To set a mower's cutting height, the owner turns this part by 60° either way from the middle, against about 0.3 N m. It sits on a boss 19.6 mm across, whose top is the datum and has an O-ring seat that opens to about 16 mm and needs a lid; a 12 mm shaft ends 1 mm above the datum and carries a driving end that reaches 11 mm, is 10.8 mm across at its top, has flats 4.4 mm in front of the axis and 3.8 mm behind it at the middle setting, and takes a 3.9 mm screw from above. The deck lies 6.5 mm below the datum, with three marks 60° apart, the middle one in front, between radii of 19.5 and 23 mm; walls stand 24 mm from the axis in front and behind, and a cover closes about 28 mm above. Damp and some sun reach it when the cover is open; 30,000 a year.

Fingers have to turn 0.3 N m in a narrow space, so the knob takes most of the width: a skirt of 38.8 mm with ten grip ribs. At that size each of two fingers pushes with about 8 N.

It is moulded in ASA, which stands sun, in a plain two-plate mould. The top is 2.5 mm thick, and the knob is hollow between hub and skirt to avoid a thick lump.

The hub, 17.6 mm across at its foot, lands on the boss and shuts in the O-ring. A shallow recess clears the shaft's end. The socket copies the two unequal flats, so the knob fits the shaft only one way round. The shaft itself can still be fitted half a turn wrong, and the pointer would then face away from the marks; its 4.4 mm flat must be set to the front before the deck closes over it. The pointer reaches about 22.5 mm, over the marks and short of the wall. A 4.3 mm hole passes the screw, which holds the knob down.

CAD program (CadQuery, mm):

```python
"""Height knob. The datum, the top of the boss, lies at z = 190; the front is at -x."""

import math
import cadquery as cq

WALL = 2.5
DRAFT, RIB_DRAFT = 1, 0.6
SCREW_CLEAR = 4.3
YOKE_D = 12
JOURNAL_Z = 190


def level(z):
    return cq.Workplane("XY", origin=(0, 0, z))


def boss(places, height, d):
    """A boss or core pin that is d across at its tip."""
    root = d / 2 + height * math.tan(math.radians(RIB_DRAFT))
    return places.circle(root).extrude(height, taper=RIB_DRAFT)


def knob_key(play=0):
    flats = (
        level(JOURNAL_Z)
        .center(-0.3, 0)
        .rect(8.2 + 2 * play, 18)
        .extrude(11, taper=RIB_DRAFT)
    )
    return boss(level(JOURNAL_Z), 11, YOKE_D - 1.2 + 2 * play).intersect(flats)


top = JOURNAL_Z + 14
floor = top - WALL

knob = (
    cq.Workplane("XZ")
    .polyline([
        (0, JOURNAL_Z), (8.8, JOURNAL_Z), (9, floor), (17.2, floor),
        (17.4, JOURNAL_Z + 1), (19.4, JOURNAL_Z + 1), (19.2, top), (0, top),
    ])
    .close()
    .revolve(360, (0, 0), (0, 1))
)
knob = knob.edges(cq.selectors.BoxSelector((-1, -1, floor - 0.1), (1, 1, floor + 0.1))).fillet(1)
knob = knob.edges(">Z").fillet(2.5)

grips = boss(level(JOURNAL_Z + 1).polarArray(19.2, 18, 360, 10), top - 2.5 - (JOURNAL_Z + 1), 3)

pointer_outline = (
    cq.Sketch()
    .polygon([(-23, 0), (-18.4, -2.4), (-18.4, 2.4), (-23, 0)])
    .vertices("<X")
    .fillet(0.4)
    .reset()
)
pointer = level(JOURNAL_Z + 1).placeSketch(pointer_outline).extrude(5, taper=DRAFT)

result = (
    knob.union(grips)
    .union(pointer)
    .cut(level(JOURNAL_Z).circle((YOKE_D + 0.3) / 2).extrude(1.2))
    .cut(knob_key(0.05))
    .cut(level(JOURNAL_Z).circle(SCREW_CLEAR / 2).extrude(top - JOURNAL_Z))
)
```
